- Closes the gap where an arm tube leaves the canopy of a spraying drone, so that spray stays out of the electronics.
- Datum: the tube's axis, and the outer face of the clamp that holds the tube.
- Tube: 35 mm diameter.
- Canopy: 2 mm wall, leaning 3° inwards towards the top. At the axis its outer skin is 9.2 mm outboard of the clamp.
- Notch in the canopy: 38 mm wide, its round top centred on the axis, open at the rim 36 mm below the axis.
- Inside the wall, a sponge seal on the floor plate has its top 30 mm below the axis.
- The canopy lifts straight off while the arm stays in place.
- Agricultural spray, sunlight and vibration; no load.
- 1,600 a year.

The seal must meet a round tube, a leaning wall and a sponge strip, and let the canopy slide off upwards. I mould it in silicone, which stretches and stands sun and spray.

The 34 mm bore stretches onto the 35 mm tube and grips without glue. A 39 mm hub, 5.1 mm long, rests against the clamp, so the canopy cannot push the grommet inwards.

Behind the wall stands a 2.5 mm flange, 46 mm wide. It overlaps the notch by 4 mm a side and is placed to press 0.4 mm into the wall. Its foot presses 0.2 mm into the sponge.

A tongue 38.8 mm wide fills the notch, moulded flush with the skin. Below the tube it is squeezed 0.4 mm a side. Round the top of the tube the stretched bore pushes it out by as much again: 2.3 mm of silicone goes into a 1.5 mm gap, a squeeze of 0.8 mm, and bulges up to 1 mm past the skin. Flange and tongue follow the wall's 3° lean, so the overlap is even from top to rim. The pressure is not: below the hub nothing backs the flange, and it bears on the wall only lightly. The mould opens along the tube's axis and parts at the back of the flange. Under the flange's foot, where the tongue hangs 5.8 mm lower, the parting steps forward to the back of the tongue.

The part in build123d (millimetres):

```python
"""Arm grommet. Stretched on the tube, with its hub on the outer clamp. Its flange presses on the canopy's wall and on the rim seal, and its tongue, moulded flush with the skin, fills the notch and bulges a little round the top."""

import math
from build123d import *

BASE = (Align.CENTER, Align.CENTER, Align.MIN)
ARM_Z = 412
RIM_Z = 376
CANOPY_WALL = 2
CANOPY_DRAFT = 3
WAIST_X = 135
CANOPY_PLAN = ((WAIST_X, 58, 80), (141, 101, 16), (86, 156, 70), (40, 169, 110))  # x, y and radius of a quarter's corners
NOTCH_W = 38
RIM_SEAL_T = 1
TUBE_D = 35
GROMMET_T, GROMMET_W, GROMMET_BORE, GROMMET_HUB_D, GROMMET_PRESS = 2.5, 46, TUBE_D - 1, TUBE_D + 4, 0.4
PLATE_Z = 378
PLATE_T = 3
PLATE_TOP = PLATE_Z + PLATE_T
CLAMP_RADII = (96, 154)
CLAMP_T = 12
GROMMET_R = CLAMP_RADII[1] + CLAMP_T / 2


def notch_wall(depth):
    """The canopy's drafted wall at an arm, depth under its skin, as the grommet sees it: the tube runs along z, and y is up."""
    lean = math.radians(CANOPY_DRAFT)
    at_rim = sum(CANOPY_PLAN[1][:2]) / math.sqrt(2) - depth - GROMMET_R
    return Plane((0, 0, at_rim - (ARM_Z - RIM_Z) * math.tan(lean)), x_dir=(1, 0, 0), z_dir=(0, math.sin(lean), math.cos(lean)))


def grommet_layer(width, low, inner, outer):
    """A tongue with a round head, from low up round the tube, between two depths under the canopy's skin."""
    with BuildPart() as layer:
        with BuildSketch():
            Circle(width / 2)
            Rectangle(width, ARM_Z - low, align=(Align.CENTER, Align.MAX))
        extrude(amount=20)
        split(bisect_by=notch_wall(inner), keep=Keep.TOP)
        split(bisect_by=notch_wall(outer), keep=Keep.BOTTOM)
    return layer.part


GROMMET_FACE = CANOPY_WALL - GROMMET_PRESS

with BuildPart() as grommet:
    Cylinder(GROMMET_HUB_D / 2, notch_wall(GROMMET_FACE + GROMMET_T / 2).origin.Z, align=BASE)
    add(grommet_layer(GROMMET_W, PLATE_TOP + RIM_SEAL_T - GROMMET_PRESS / 2, GROMMET_FACE + GROMMET_T, GROMMET_FACE))
    add(grommet_layer(NOTCH_W + 2 * GROMMET_PRESS, RIM_Z, GROMMET_FACE, 0))
    Hole(GROMMET_BORE / 2)

result = grommet.part
```
